The motor and speed controller in a small drone's nose need a removable cover that continues the hull's outline. The datum is the aircraft's: x aft, z up, y from the middle, in mm.

- It closes an opening from x 30 to x 110, above a flat ledge at z 269.
- The hull is 66 wide with its top at z 301 at the front, and 118 wide with its top at z 322 at the rear.
- Four lugs inside have upright faces and 2.3 mm pilot holes: at x 46, z 276, 38 each side of the middle, and at x 103, z 289, 51 each side.
- Cooling air for the motor and controller enters at the front and flows beneath it.
- It sees propeller wash, spray and handling, but carries no other part.
- 400 a year; it must lift straight up for service.
- Behind it, at x 114, a turning tab locks the battery. Locked, the tab ends at x 110; turned to free the battery, it reaches forward to x 99 at z 323, over the cover. The cover therefore lifts only with the tab in its locked position. For work on the motor the battery comes out first, and the tab is then turned back over the empty bay.

The cover is a doubly curved shell with little load, and 400 a year don't repay a mould. It is sintered in nylon, which also allows screw bosses that point sideways.

The wall is 2 mm, measured square to x, and follows the hull's surface. At the sides of the front edge, where the nose flares most, that leaves only about 1 mm through the skin, which can still be sintered and is enough for the small load. The open front lets the air in, and the rear is open too. The lower edge stands 0.2 mm above the ledge and the rear edge 0.3 mm short of the hull, which lets the cover seat without filing.

Four 8.5 mm bosses reach inward to within 0.1 mm of the lugs, so tightening a screw doesn't pull the thin skin in. The scatter of sintering can use up that gap; the cover's open sides are then sprung apart by hand as it goes down. Each has a 3.2 mm hole for a 2.9 mm tapping screw and a 6.2 mm counterbore that sinks the head below the surface. The counterbore leaves 2 mm of nylon under the head.

The model, in build123d:

```python
"""Cowl."""

import math
from functools import cache
from build123d import *

HULL_ROWS = [
    (30, 33, 235, 301, 32, 32), (36, 41, 219, 306, 32, 36), (50, 49, 190, 311, 28, 43), (75, 55, 150, 317, 22, 49),
    (110, 59, 109, 322, 16, 50), (150, 60, 93, 323, 14, 46), (200, 60, 100, 323, 14, 36), (255, 60, 118, 323, 14, 22),
    (350, 60, 112, 318, 12, 24), (455, 60, 94, 314, 11, 40), (510, 60, 94, 313, 11, 45), (570, 60, 108, 313, 11, 45),
    (640, 59, 135, 312, 11, 40), (715, 55, 162, 311, 11, 32), (850, 46, 186, 305, 11, 28), (1000, 35, 212, 298, 10, 22),
    (1120, 27, 233, 294, 9, 17), (1240, 18, 253, 290, 8, 12)]
NOSE_X = 30
BOOM_END = 1240
COWL, COWL_Z, COWL_WALL = (NOSE_X, 110), 269, 2
COWL_SCREWS = [(46, 38, 276), (103, 51, 289)]  # x, y of the lug's face, z
CUT = Mode.SUBTRACT
SIDES = (-1, 1)


def cut(*solids):
    add(list(solids), mode=CUT)


def both(half):
    return -half, half


def outline(points, r=0):
    face = Face(Wire.make_polygon(points))
    return face.fillet_2d(r, face.vertices()) if r else face


def block(x, y, z, r=0, taper=0):
    """A block between these limits, with its upright edges rounded; it narrows from its first z to its second by taper."""
    face = outline([(x[0], y[0], z[0]), (x[1], y[0], z[0]), (x[1], y[1], z[0]), (x[0], y[1], z[0])], r)
    if not taper:
        return Solid.extrude(face, (0, 0, z[1] - z[0]))
    lean = abs(z[1] - z[0]) * math.tan(math.radians(taper))
    x, y = sorted(x), sorted(y)
    end = outline([(x[0] + lean, y[0] + lean, z[1]), (x[1] - lean, y[0] + lean, z[1]), (x[1] - lean, y[1] - lean, z[1]), (x[0] + lean, y[1] - lean, z[1])], r)
    start = outline([(x[0], y[0], z[0]), (x[1], y[0], z[0]), (x[1], y[1], z[0]), (x[0], y[1], z[0])], r)
    return Solid.make_loft([start.outer_wire(), end.outer_wire()], ruled=True)


def rod(a, b, d, end_d=None):
    way = Vector(b) - Vector(a)
    plane = Plane(a, z_dir=way)
    return Solid.make_cone(d / 2, end_d / 2, way.length, plane) if end_d else Solid.make_cylinder(d / 2, way.length, plane)


def smooth(rows, x):
    """The row at x, on curves through the given rows that never overshoot them."""
    rates = [[(v - u) / (b[0] - a[0]) for u, v in zip(a, b)] for a, b in zip(rows, rows[1:])]
    slopes = [rates[0], *([2 * p * q / (p + q) if p * q > 0 else 0 for p, q in zip(a, b)] for a, b in zip(rates, rates[1:])), rates[-1]]
    k = max(0, min(sum(row[0] <= x for row in rows) - 1, len(rows) - 2))
    h = rows[k + 1][0] - rows[k][0]
    t = (x - rows[k][0]) / h
    return [(1 + 2 * t) * (1 - t) ** 2 * a + t * (1 - t) ** 2 * h * p + t * t * (3 - 2 * t) * b + t * t * (t - 1) * h * q
            for a, b, p, q in zip(rows[k], rows[k + 1], slopes[k], slopes[k + 1])]


def rounded_section(half, bottom, top, r_top, r_bottom, spot):
    """Flat sides, top and bottom with blended corners; spot(across, up) places its points."""
    edges, ends = [], []
    for side, z, r, way in ((-1, bottom, r_bottom, 1), (1, bottom, r_bottom, 1), (1, top, r_top, -1), (-1, top, r_top, -1)):
        pull = 0.45 * r
        poles = [spot(side * half, z + way * r), spot(side * half, z + way * pull), spot(side * (half - pull), z), spot(side * (half - r), z)][::-side * way]
        edges.append(Edge.make_bezier(*poles))
        ends.append((poles[0], poles[-1]))
    return Wire([e for k in range(4) for e in (edges[k], Edge.make_line(ends[k][1], ends[(k + 1) % 4][0]))])


def hull_section(x, half, bottom, top, r_top, r_bottom, wall=0):
    return rounded_section(half - wall, bottom + wall, top - wall, max(r_top - wall, 2), max(r_bottom - wall, 2), lambda y, z: Vector(x, y, z))


def hull_loft(start, end, wall=0):
    """The hull's body between two stations, or the room a wall inside it."""
    given = [start, *(row[0] for row in HULL_ROWS if start + 2 < row[0] < end - 2), end]
    xs = sorted(given + [(a + b) / 2 for a, b in zip(given, given[1:])]) if end - start > 150 else [start + (end - start) * k / 30 for k in range(31)]
    return Solid.make_loft([hull_section(x, *smooth(HULL_ROWS, x)[1:], wall) for x in xs])


NOSE_END = HULL_ROWS[5][0]


@cache
def hull_body():
    return hull_loft(NOSE_X, NOSE_END).fuse(hull_loft(NOSE_END, BOOM_END))


with BuildPart() as cowl:
    add(hull_body() & block((COWL[0] + 0.3, COWL[1] - 0.3), both(90), (COWL_Z + 0.2, 340)))
    bosses = [rod((x, s * (y + 0.1), z), (x, s * 70, z), 8.5) for x, y, z in COWL_SCREWS for s in SIDES]
    cut(hull_loft(NOSE_X, NOSE_END, COWL_WALL).cut(*bosses))
    for x, y, z in COWL_SCREWS:
        cut(*(rod((x, s * (y + 2.1), z), (x, s * 70, z), 6.2) for s in SIDES), rod((x, -70, z), (x, 70, z), 3.2))

result = cowl.part
```
